In a tool magazine, a pot swings down and forward until it rests in a plastic seat. The seat stands in a window of the cast body, and this part holds it there from the front and closes the window against coolant mist and chips.

Places are from the pot's centre line (x, right) and its pivot's height (z, up), on the body's flat front face.

- Window: x -55 to 55, z -97 to 35.
- Body threads: M6 at x -72 and 87, each at z 0, -35 and -70.
- Seat: flat against the back of this part, with two M6 threads at x ±42, z -80. It must be possible to shift it slightly to suit the pot.
- Load: the pot pushes the seat forward, away from the body, with up to 2.4 kN about 73 mm below the pivot.
- Room on the face: x -81 to 102.

We need 300 a year.

The pot pushes this part off the body, so it works as a beam between two columns of screws, 159 mm apart. With the whole force at mid span the moment is 2,400 N x 159/4 = 95 N·m. A plate 145 mm high and 6.35 mm thick has a section modulus of 145 x 6.35²/6 = 974 mm³, which gives about 98 MPa on average, and more near its lower edge. S235 yields at 235 MPa.

Everything it meets is flat, so it is a laser-cut blank with no bends or machined faces, painted against the mist.

At 175 x 145 mm it overlaps the window on all four sides: 25 mm left, 40 mm right, 10 mm above and 3 mm below. The lowest pair of body screws, level with the push, may take up to 1.3 kN each.

All eight holes are 6.6 mm for M6. That leaves 0.3 mm each way at each joint, enough to centre the seat on the lowered pot before tightening.

The model, in OpenSCAD:

```openscad
// Seat plate. Its heights (z) count from 435 mm above the pot's pivot, so the pivot is at z = -435.

$fn = 96;

eps = 0.01;
clearance_6 = 6.6;
thin_plate = 6.35;
seat_plate_x = [-80, 95];
seat_plate_z = [-535, -390];
seat_z = -515;
seat_plate_screws = [for (x = [-72, 87], z = [-435, -470, -505]) [x, z]];
seat_screws = [[-42, seat_z], [42, seat_z]];
corner_radius = 2;

// A rectangle from u[0] to u[1] and v[0] to v[1], with rounded corners.
module panel(u, v, radius) {
    translate([u[0] + radius, v[0] + radius])
        offset(r = radius)
            square([u[1] - u[0] - 2 * radius, v[1] - v[0] - 2 * radius]);
}

// Drawn in x and z; the thickness goes toward the front, -y.
module seat_plate() {
    rotate([90, 0, 0])
        difference() {
            linear_extrude(thin_plate)
                panel(seat_plate_x, seat_plate_z, corner_radius);
            for (p = concat(seat_plate_screws, seat_screws))
                translate([p[0], p[1], -eps])
                    cylinder(d = clearance_6, h = thin_plate + 2 * eps);
        }
}

seat_plate();
```
